- Side cover of a robot's torso, with the opening where the left arm comes out. 50 a year.
- Datum: waist axis at bench height; x left, y back, z up; mm.
- Fixed to a plate whose rear face lies at y = 45.35, with M4 threads at (x, z) = (65, 490) and (76, 592); screws come from behind.
- Chest panel: seen from the front, its edge runs near (78, 430), (88, 578), (117, 632) and (125, 680), back to y = -16.
- Back panel ends at x = 85.7; collar starts at z = 708.3; torso floor ends at z = 385.
- Arm: a 70 mm round stem on the line y = 0, z = 662 starts at x = 139 and turns ±170 degrees. Further out, the arm's fork comes in to x = 165.
- Inside, a 72 mm joint module on the same line reaches x = 133.
- Loads: leaning hands. No finger should get in beside the stem.

The cover curves in two directions and ends in a round socket, so I sinter it in PA12 with a 3 mm wall. At 50 a year no mould pays for that shape.

The socket is 87 mm across and stands out to x = 150, so it covers the first 11 mm of the arm's stem and stays 15 mm off the fork. Its end is closed to a 75 mm opening, which leaves 2.5 mm round the turning stem, too little for a finger. Behind that rim it widens to 81 mm and clears the joint module.

Two tabs, 3.5 mm thick and 24 mm high, reach from the side wall to the plate. The back panel hides their M4 screws. The front edge follows the chest panel and isn't screwed, so no fastener shows at the side. Alone, these tabs are too weak for a hand that leans on the cover's front: this pulls them off the plate, and at 100 N their free 32 and 46 mm bend by 3 to 6 mm, so the rim would rub on the turning stem. Two more tabs at the same x and z are therefore screwed from the front to the torso's front plate, whose front face lies at y = -45.35; the chest panel hides those screws. I ask that plate's designer for M4 threads through it at (x, z) = (65, 490) and (76, 592).

Plain front tabs would still bend too far under a hand at the stem's height, so two 3 mm ribs make each 20 mm deep. There, 100 N load the upper one with 100 × 172/102 = 169 N and the lower one with 69 N the other way. With 6900 mm⁴ and 1700 MPa, their free 54 and 41 mm bend by 0.75 and 0.13 mm, and the rim moves by 0.75 + 0.88 × 70/102 = 1.4 mm, less than the 2.5 mm round the stem. The front tabs are drawn 0.2 mm off their plate, so that the cover slides on from the side; the screws pull them home. The edges stand 0.6 mm off the chest panel, back panel and collar. Black paint finishes it.

The model, in CadQuery:

```python
"""Left flank."""

import math
import cadquery as cq

WAIST_Z = 386  # output face of the waist module
SHOULDER_Z = 662
SEAM = 0.6  # between covers
WALL = 3  # of covers
CLEARANCE = {1.6: 2, 2: 2.4, 2.5: 2.9, 3: 3.4, 4: 4.5, 5: 5.5}
STEM_D = 70
PLATE_T = 6.35
TORSO_ROWS = ((385, 97, -93, 63, 3.5), (430, 102, -100, 66, 3.5), (500, 116, -108, 74, 3.5), (580, 135, -117, 84, 3.5), (650, 147, -112, 84, 3.5),
              (690, 144, -96, 74, 3.4), (710, 134, -76, 62, 3), (727, 90, -64, 48, 2.5), (743, 60, -61, 41, 2.1), (753, 48, -59, 37, 2))
CHEST_EDGE = ((72, 370), (78, 430), (88, 578), (117, 632), (125, 680), (126.5, 716), (126.5, 760))
STRAP_END, BACK_X, BACK_TOP = -16, 86, 708
SOCKET_D, SOCKET_X = 87, 150
SPINE_Y = 39  # half the room between the spine plates
FLANK_TABS = ((65, 490), (76, 592))
FRONT_TAB = ((-12, 12, 3.5), (-12, -9, 20), (9, 12, 20))  # a plate and its two ribs: lower and upper edge, depth
PRINTED_PLAY = 0.2


def rod(d, start, end):
    start, end = cq.Vector(start), cq.Vector(end)
    return cq.Solid.makeCylinder(d / 2, (end - start).Length, start, end - start)


def slab(x=(-600, 600), y=(-600, 600), z=(-600, 1200)):
    (x0, x1), (y0, y1), (z0, z1) = sorted(x), sorted(y), sorted(z)
    return cq.Workplane(origin=(x0, y0, z0)).box(x1 - x0, y1 - y0, z1 - z0, centered=False)


def running_total(steps):
    run = [0]
    for step in steps:
        run.append(run[-1] + step)
    return run


def even(rows, count):
    """Rows at even steps, on curves that pass through the given ones without overshooting."""
    steps = [math.hypot(b[0] - a[0], max(abs(v - u) for u, v in zip(a[1:-1], b[1:-1]))) for a, b in zip(rows, rows[1:])]
    rates = [[(v - u) / h for u, v in zip(a, b)] for a, b, h in zip(rows, rows[1:], steps)]
    slopes = [rates[0], *([2 * p * q / (p + q) if p * q > 0 else 0 for p, q in zip(a, b)] for a, b in zip(rates, rates[1:])), rates[-1]]
    run, out = running_total(steps), []
    for i in range(count):
        s = i * run[-1] / (count - 1)
        k = min(sum(r <= s for r in run), len(steps)) - 1
        t, h = (s - run[k]) / steps[k], steps[k]
        out.append([(1 + 2 * t) * (1 - t) ** 2 * a + t * (1 - t) ** 2 * h * p + t * t * (3 - 2 * t) * b + t * t * (t - 1) * h * q
                    for a, b, p, q in zip(rows[k], rows[k + 1], slopes[k], slopes[k + 1])])
    return out


def oval(z, half, front, back, fullness):
    """A superellipse that starts at the back."""
    bend = lambda v: math.copysign(abs(v) ** (2 / fullness), v)
    fine = [cq.Vector(-half * bend(math.sin(t)), (front + back) / 2 + (back - front) / 2 * bend(math.cos(t)), z)
            for t in (k * math.pi / 400 for k in range(801))]
    run = running_total((b - a).Length for a, b in zip(fine, fine[1:]))
    points = []
    for k in range(28):
        s = run[-1] * k / 28
        i = sum(r <= s for r in run) - 1
        points.append(fine[i] + (fine[i + 1] - fine[i]) * ((s - run[i]) / (run[i + 1] - run[i])))
    return cq.Wire.assembleEdges([cq.Edge.makeSpline(points, periodic=True, parameters=list(range(29)))])


def skin(rows, wall=0.0):
    """A smooth body along z; with wall, the room inside it, open at bottom and top."""
    rows = even(rows, 16)
    if wall:
        near = [(rows[max(k - 1, 0)], rows[min(k + 1, len(rows) - 1)]) for k in range(len(rows))]
        thick = lambda a, b, i: wall * min(math.hypot(1, (b[i] - a[i]) / (b[0] - a[0])), 4)
        rows = [[r[0], r[1] - thick(a, b, 1), r[2] + thick(a, b, 2), r[3] - thick(a, b, 3), r[4]] for r, (a, b) in zip(rows, near)]
        rows[0][0] -= 1
        rows[-1][0] += 1
    return cq.Workplane(obj=cq.Solid.makeLoft([oval(*r) for r in rows]))


# Torso shell with the shoulder socket
socket = (
    cq.Workplane("XZ", origin=(0, 0, SHOULDER_Z))
    .moveTo(0, 0)
    .lineTo(SOCKET_X, 0)
    .lineTo(SOCKET_X, 3 - SOCKET_D / 2)
    .tangentArcPoint((-3, -3))
    .lineTo(0, -SOCKET_D / 2)
    .close()
    .revolve(360, (0, 0, 0), (1, 0, 0))
)
flank = (
    skin(TORSO_ROWS)
    .union(socket)
    .cut(skin(TORSO_ROWS, WALL))
    .cut(rod(SOCKET_D - 2 * WALL, (2.5 - SOCKET_X, 0, SHOULDER_Z), (SOCKET_X - 2.5, 0, SHOULDER_Z)))
    .cut(rod(STEM_D + 5, (-200, 0, SHOULDER_Z), (200, 0, SHOULDER_Z)))
)

# Room for the chest cover
chest_edge = [(x + SEAM / 2, z) for x, z in CHEST_EDGE]
chest_y0, chest_y1 = -130, STRAP_END + SEAM / 2
chest_zone = (
    cq.Workplane("XZ", origin=(0, chest_y0, 0))
    .polyline([(0, chest_edge[0][1]), *chest_edge, (0, chest_edge[-1][1])])
    .close()
    .extrude(chest_y0 - chest_y1)
)
for (x, z), radius in zip(chest_edge[2:5], (30, 80, 200)):
    corner = cq.selectors.NearestToPointSelector((x, (chest_y0 + chest_y1) / 2, z))
    chest_zone = chest_zone.edges(corner).fillet(radius)

flank = (
    flank.intersect(slab(x=(40, 200), z=(WAIST_Z - 0.5, 800)))
    .cut(chest_zone)
    .cut(slab(x=(0, BACK_X + SEAM / 2), y=(0, 200)))
    .cut(slab(y=(STRAP_END - SEAM / 2, 200), z=(BACK_TOP - SEAM / 2, 800)))
)

SPINE_OUT = SPINE_Y + PLATE_T

# Tabs, cut off inside the wall
front = -SPINE_OUT - PRINTED_PLAY  # lets the cover slide on over both plates
tabs = [slab(x=(x - 8, 160), y=(SPINE_OUT, SPINE_OUT + 3.5), z=(z - 12, z + 12)) for x, z in FLANK_TABS]
tabs += [slab(x=(x - 8, 160), y=(front, front - depth), z=(z + low, z + high)) for x, z in FLANK_TABS for low, high, depth in FRONT_TAB]
inside = skin(TORSO_ROWS, WALL / 2)
for tab in tabs:
    flank = flank.union(tab.intersect(inside))

# Tab screws; end: 1 at the rear plate, -1 at the front plate
for x, z in FLANK_TABS:
    for end in (1, -1):
        flank = flank.cut(rod(CLEARANCE[4], (x, end * (SPINE_OUT - 1), z), (x, end * (SPINE_OUT + 10), z)))

result = flank
```
